An operator steers a hanging lifter by a tubular handle and works it from a push-button station that lies in a sheet-metal tray. This piece carries the tray between the handle's two side tubes. The datum is the middle between them.

- The tubes are 22 mm in diameter, with centres 600 mm apart.
- The tray's floor is 290 x 52 mm and is fixed on top, centred, for good.
- Two M4 screws enter the tray from below at 100 mm left and right. Their heads are 7 mm across and 4 mm high, and must not catch a hand.
- The station's cord leaves downward 20 mm left of the middle, through a 12 mm grip.
- The operator may lean on the tray with 250 N.
- Indoors; six a year.

The piece is a bridge with three holes, so a laser-cut strip of S235 does it, welded to both tubes and painted with the handle. Its length is the gap between the tubes: 600 - 22 = 578 mm.

At 62 mm wide it shows 5 mm on each side of the tray, enough for a fillet weld. Leaning with 250 N at mid-span bends it with 125 x 0.269 = 34 N m at the cord's hole, its weakest section. On (62 - 18.5) x 5 mm that is 185 MPa, without counting the tray's help.

The 5 mm also hides the 4 mm screw heads. They pass through 10 mm holes and bear on the tray's floor, so no head stands out below. The cord's hole is 18.5 mm, which clears the 12 mm grip all round. The outer corners have a 2 mm radius.

CAD program (CadQuery, mm):

```python
"""Handle flat. The origin is the middle of its underside, 2.5 mm below the tubes' centres; the tray lies on top."""

import cadquery as cq

HANDLE_X = 300
HANDLE_D = 22
FLAT_W = 62
FLAT_T = 5
PENDANT_SCREW_X = 100
PENDANT_CORD_X = -20
FLAT_L = 2 * HANDLE_X - HANDLE_D

CLEAR = {"M4": 4.5, "M5": 5.5, "M6": 6.6, "M8": 9, "M10": 11, "M12": 13, "M16": 16.2}

SIDES = (-1, 1)
HOLDER_CUT = [*((s * PENDANT_SCREW_X, CLEAR["M4"]) for s in SIDES), (PENDANT_CORD_X, CLEAR["M12"])]
w = FLAT_L
h = FLAT_W
t = FLAT_T
corner = 2
cut = [(x, 0, d + 5.5) for x, d in HOLDER_CUT]

flat = cq.Workplane("XY").box(w, h, t, centered=(True, True, False)).edges("|Z").fillet(corner)
for x, y, d in cut:
    flat = flat.faces(">Z").workplane(origin=(x, y, t)).hole(d)

result = flat
```
